- Presses a small gearbox against one tooth flank, so that a toy's drawing arm has no play.
- Datum: the arm's upright axis, at the deck's surface. The arm swings 90°, from straight ahead to sideways on the robot's right.
- Torque on the arm, pulling it back towards straight ahead: at least 12 N mm when straight ahead, and no more than 21 N mm when sideways.
- It sits round a hub 8.1 mm thick, in the 4.5 mm between deck and arm.
- Fixed end: a bridge on the deck, 20.5 mm out to the robot's right and about 4 mm behind the axis, with 1.9 mm of height under it.
- Moving end: a 2.4 mm peg under the arm, 12 mm from the axis, reaching from 2.3 to 4.5 mm above the deck.
- Wound up and hooked in by hand. Until the arm is on, a 2 mm pin in the deck, 14.3 mm from the axis, holds the moving end wound, and two pins 2.4 mm high keep the coil in place. These two stand to the robot's right of the axis and leave the coil a radius of 5 mm. Dry indoor use.

The 4.5 mm of height decides most of this. Torque should change little over 90°, which calls for many turns and a large preload, and so for thin wire. I take 0.5 mm music wire, coiled left-handed, so that swinging the arm outward winds it tighter.

Fitted, it has a little over six close turns of 9.2 mm mean diameter and stands 3.8 mm high. With 245° of preload straight ahead it gives about 14 N mm, and 19 N mm after another 90°. The wire then sees 32 × 19 / (π × 0.5³) = 1,550 MPa, or about 1,600 with the curvature. That is high, but within what music wire this thin bears.

Winding shrinks the coil. Held by the 2 mm pin it is about 9.8 mm across, just inside the 5 mm radius that the other two pins leave. At full swing its bore is still about 8.4 mm, clear of the hub. The lower leg is straight and 24 mm long, so it passes right under the bridge. The upper leg is 14 mm and reaches beyond the peg. It leaves the coil 4.6 mm beside the axis, so its tip is √(14² + 4.6²) = 14.7 mm out and passes the middle of the 2 mm pin by 1 mm. Neither end needs a formed hook, which keeps coiling and fitting simple.

The part in CadQuery (millimetres):

```python
"""Right torsion spring, drawn as fitted, with the arm 27.5° out; free, it has 272.5° less turn.

The origin is on the arm's axis, level with the middle of the lower leg's wire, 0.25 mm above the deck. The robot's right is -x, and straight ahead is -y.
"""

import math
import cadquery as cq

RIGHT_OUT = 27.5
WIRE_D, COIL_R, COIL_TURNS, SPRING_H = 0.5, 4.6, 6, 3.3  # music wire, EN 10270-1 DH
LOWER_LEG = 24
UPPER_LEG = 14
PEG_X = 12
PEG_D = 2.4
LEG_SKEW = math.degrees(math.asin((COIL_R + WIRE_D / 2 + PEG_D / 2) / PEG_X))


def spring_turn(out):
    """Degrees of coil between the legs, with the arm so far out."""
    return 360 * COIL_TURNS + 90 + out + LEG_SKEW


out = RIGHT_OUT
side = -1

turn = spring_turn(out)
helix = cq.Wire.makeHelix(SPRING_H * 360 / turn, SPRING_H, COIL_R, lefthand=side < 0)
coil = helix.rotate(cq.Vector(0, 0, 0), cq.Vector(0, 0, 1), 90).Edges()[0]

lower_end = coil.startPoint() + cq.Vector(side * LOWER_LEG, 0, 0)
way = coil.tangentAt(1)
upper_end = coil.endPoint() + cq.Vector(way.x, way.y, 0).normalized() * UPPER_LEG
path = cq.Wire.assembleEdges(
    [
        cq.Edge.makeLine(lower_end, coil.startPoint()),
        coil,
        cq.Edge.makeLine(coil.endPoint(), upper_end),
    ]
)

spring = (
    cq.Workplane("YZ", origin=lower_end.toTuple())
    .circle(WIRE_D / 2)
    .sweep(path, isFrenet=True, transition="transformed")
)

result = spring
```
